Staff must be able to work the 630 A main breaker of a generator set with the cabinet's cover on, yet reach nothing live at 400 V behind it. The cover is 2 mm steel with an opening 186 mm wide and 173 mm high, centred on the breaker; measured back from the cover's front face, the breaker's body, 140 x 255 mm, begins at 28 mm, its raised nose, 116 x 126 mm, at 19 mm, and the tip of its toggle, 24 mm wide and moving between 23 mm below and 23 mm above the centre, at 2 mm. We need a part that closes the space between cover and breaker, 400 a year, for a cabinet inside a weatherproof canopy at −15 to 40 °C.

A hand needs room round the toggle, but the opening that gives this room would also lead to the live terminals. The part is therefore a shallow tray behind the cover, with a hole that only the breaker's nose fills.

It is cut from 2 mm steel sheet and folded on four sides, which needs no tool of its own at 400 a year. It can be welded to the steel cover and coated with it.

Outside it measures 190 x 177 mm, so the inner faces of its walls line up with the cover's opening and their edges bear on its back. The walls are 22 mm high. That puts the floor 4 mm in front of the breaker's body, while the nose stands 3 mm through it. The hole is 120 x 130 mm and leaves 2 mm all round the nose, too little for a finger. The 5 mm bend reliefs at the corners are too small for one as well. Above and below the toggle's travel 63 mm stays free.

The part in build123d (millimetres):

```python
"""Breaker recess."""

import math
from build123d import *

SIDES = NEAR, FAR = -1, 1
Z = Vector(0, 0, 1)
CUT = Mode.SUBTRACT
T, CORNER_GAP = 2, 0.3  # the usual sheet
RECESS = (190, 177)


def spot(axis, u, v, w):
    """The point at w along an axis; u and v are the other two of x, y, z in their order."""
    return Vector({"X": (w, u, v), "Y": (u, w, v), "Z": (u, v, w)}[axis])


def across(axis, w):
    return {"X": Plane.YZ.offset(w), "Y": Plane.XZ.offset(-w), "Z": Plane.XY.offset(w)}[axis]


def route(points, radii, closed=False):
    """Straight lines through the points, each corner rounded by its radius."""
    points, stops = [Vector(p) for p in points], []
    for k, (p, r) in enumerate(zip(points, radii)):
        if not r or not closed and k in (0, len(points) - 1):
            stops.append([p])
            continue
        a, b = (points[k - 1] - p).normalized(), (points[(k + 1) % len(points)] - p).normalized()
        half = math.radians(a.get_angle(b)) / 2
        stops.append([p + a * (r / math.tan(half)), p + (a + b).normalized() * (r / math.sin(half) - r), p + b * (r / math.tan(half))])
    edges = []
    for here, onward in zip(stops, stops[1:] + stops[:1] * closed):
        if len(here) == 3:
            edges.append(Edge.make_three_point_arc(*here))
        if (onward[0] - here[-1]).length > 1e-6:
            edges.append(Edge.make_line(here[-1], onward[0]))
    return Wire(edges)


def outline(*points):
    """A sketch through (u, v) or (u, v, corner radius)."""
    return Face(route([p[:2] for p in points], [p[2] if len(p) > 2 else 0 for p in points], closed=True))


def rect(w, h, r=0, at=(0, 0)):
    return outline(*[(at[0] + a * w / 2, at[1] + b * h / 2, r) for a, b in ((-1, -1), (1, -1), (1, 1), (-1, 1))])


def pad(sketches, axis, start, end, mode=Mode.ADD, at=Location()):
    """Extrudes sketches along an axis."""
    sketches = sketches if isinstance(sketches, list) else [sketches]
    place = at * across(axis, start).location
    way = (at * Pos(spot(axis, 0, 0, end - start))).position - at.position
    add([Solid.extrude(place * s, way) for s in sketches], mode=mode)


def strip(points, t):
    """The section of a folded sheet: the points lie on one face, the metal on their right; bends have radius t inside."""
    points = [Vector(p) for p in points]
    normals = [(b - a).normalized().cross(Z) for a, b in zip(points, points[1:])]
    face, back = [], []
    for p, m, n in zip(points, normals[:1] + normals, normals + normals[-1:]):
        q, turn = p + (m + n) * (t / (1 + m.dot(n))), m.cross(n).Z
        radii = (0, 0) if abs(turn) < 1e-9 else (2 * t, t) if turn < 0 else (t, 2 * t)
        face.append((p.X, p.Y, radii[0]))
        back.append((q.X, q.Y, radii[1]))
    return outline(*face, *back[::-1])


def flange(a, b, into, up, legs, t=T, reliefs=(True, True), closed=False):
    """Folds the edge a-b of a plate's outer face toward up. legs: the outer face's corners, as (into, up). closed: past its reliefs the first leg widens again and shuts a box's corner."""
    a, b, relief = Vector(a), Vector(b), 2.5 * t
    along = (b - a).normalized()
    first, last = a + along * relief * reliefs[0], b - along * relief * reliefs[1]
    carried = lambda sketch, p, q: Solid.extrude(Plane(p, x_dir=into, z_dir=into.cross(up)) * sketch, q - p)
    folded = [carried(strip([(relief, 0), (0, 0), *legs], t), first, last)]
    if closed:
        top = legs[0][1] - relief * (len(legs) > 1)
        wing = rect(t, top - relief, at=(t / 2, (top + relief) / 2))
        folded += [carried(wing, p, end - along * s * (t + CORNER_GAP)) for p, end, s, relieved in zip((first, last), (a, b), SIDES, reliefs) if relieved]
    add(carried(rect(relief, t, at=(relief / 2, t / 2)), a, b), mode=CUT)
    add(folded)


def tray(axis, w, way, u0, u1, v0, v1, left=None, right=None, low=None, high=None, t=T):
    """A sheet with its outer face at w, and the edges that have legs folded the given way along the axis."""
    pad(rect(u1 - u0, v1 - v0, at=((u0 + u1) / 2, (v0 + v1) / 2)), axis, w, w + way * t)
    edges = ((left, (u0, v0), (u0, v1), (1, 0)), (right, (u1, v0), (u1, v1), (-1, 0)), (low, (u0, v0), (u1, v0), (0, 1)), (high, (u0, v1), (u1, v1), (0, -1)))
    for legs, a, b, into in edges:
        if legs:
            beside = (low, high) if into[0] else (left, right)
            flange(spot(axis, *a, w), spot(axis, *b, w), spot(axis, *into, 0), spot(axis, 0, 0, way), legs, t, [bool(e) for e in beside], closed=True)


wall, w, h = [(0, 22)], RECESS[0] / 2, RECESS[1] / 2
with BuildPart() as recess:
    tray("Y", T + 22, -1, -w, w, -h, h, wall, wall, wall, wall)
    pad(rect(120, 130, 2), "Y", 0, 30, CUT)

result = recess.part
```
